- Yearly need: 160. The shaft joins a drone motor's bell and propeller to two bearings.
- Datum: the motor's mounting face; z up along the axis, mm.
- Bearings 15 x 28 x 7 at z 6 to 13 and 34 to 41, with a spacer between their inner rings (19.2 outside). An M5 screw and a retainer draw the rings up from below; the retainer's face has a recess 15.5 across and 1 deep.
- Bell: web from z 47 to 51, bore 10, to be held concentric.
- Propeller: hub from z 51 to 59, bore 10. Four M3 screws on a 24 circle pass through propeller and bell and end at z 42.
- When the bell is lowered on, its magnets (lower edge z 26 when seated) pull sideways at the stator (top z 37).
- Loads: 107 N upward, up to 3,700 rpm.
- Outdoors, unsealed.

Everything here is round and must run true, so I turn it from stainless 303, which machines well and needs only passivating in the wet.

The journal is 14.99 mm, a sliding fit in both bearings. It ends at z 5.5, half a millimetre below the lower ring and half a millimetre short of the recess's floor, so the retainer clamps the rings and not the shaft. A 19 mm collar at z 41 is the stop they are drawn against; it stays within the inner ring.

The long journal also guides assembly. It enters the upper bearing about 24 mm of travel before the magnets reach the stator.

A 32 mm flange, 5 mm thick, sits under the bell and holds the four M3 threads. Above it a 10.03 mm seat presses into the bell, and a 9.9 mm pilot centres the propeller.

A 6 mm bore, 36 mm deep, saves about 8 g and stops 5.5 mm short of the M5 thread.

The part in build123d (millimetres):

```python
"""Motor shaft. The propeller's screws go into its flange; its pilot is pressed into the bell, and centres the propeller.
The plain journal runs in the upper bearing 24 before the magnets reach the stator, and so guides the bell on."""

import math
from build123d import *

LEAD_IN = 0.5
MOTOR_H = 51
PROP_PCD = 24
PILOT_D = 10
PILOT_TOP = 57
BEARING_BORE = 15
BEARING_W = 7
UPPER_BEARING = 34
BELL_UNDER = 47
SEAT_D = 32
SHAFT_FLANGE, SHAFT_END, SHAFT_THREAD, SHAFT_PLAY, PRESS = 42, 5.5, 10, 0.01, 0.03
SHAFT_BORE, SHAFT_BORE_L = 6, 36
RETAINER_D = 19


def sin(angle):
    return math.sin(math.radians(angle))


def cos(angle):
    return math.cos(math.radians(angle))


def circle_of(diameter, count=4, start=45):
    return [(diameter / 2 * cos(start + k * 360 / count), diameter / 2 * sin(start + k * 360 / count)) for k in range(count)]


def section(*corners):
    """A half section (radius, height), ready to be turned about z."""
    with BuildSketch(Plane.XZ) as sketch:
        Polygon(*corners, align=None)
    return sketch.sketch


def holes(points, diameter):
    with BuildSketch() as sketch:
        with Locations(*points):
            Circle(diameter / 2)
    return sketch.sketch


journal, seat, pilot, bore = (BEARING_BORE - SHAFT_PLAY) / 2, (PILOT_D + PRESS) / 2, PILOT_D / 2 - 0.05, SHAFT_BORE / 2
collar, floor, c = UPPER_BEARING + BEARING_W, PILOT_TOP - SHAFT_BORE_L, LEAD_IN
with BuildPart() as part:
    revolve(section((2.5, SHAFT_END), (journal - c, SHAFT_END), (journal, SHAFT_END + c), (journal, collar), (RETAINER_D / 2, collar), (RETAINER_D / 2, SHAFT_FLANGE),
                    (SEAT_D / 2, SHAFT_FLANGE), (SEAT_D / 2, BELL_UNDER), (seat, BELL_UNDER), (seat, MOTOR_H - c), (pilot, MOTOR_H), (pilot, PILOT_TOP - c),
                    (pilot - c, PILOT_TOP), (bore, PILOT_TOP), (bore, floor), (0, floor), (0, SHAFT_END + SHAFT_THREAD), (2.5, SHAFT_END + SHAFT_THREAD)), Axis.Z)
    extrude(holes(circle_of(PROP_PCD), 3), amount=MOTOR_H, mode=Mode.SUBTRACT)

result = part.part
```
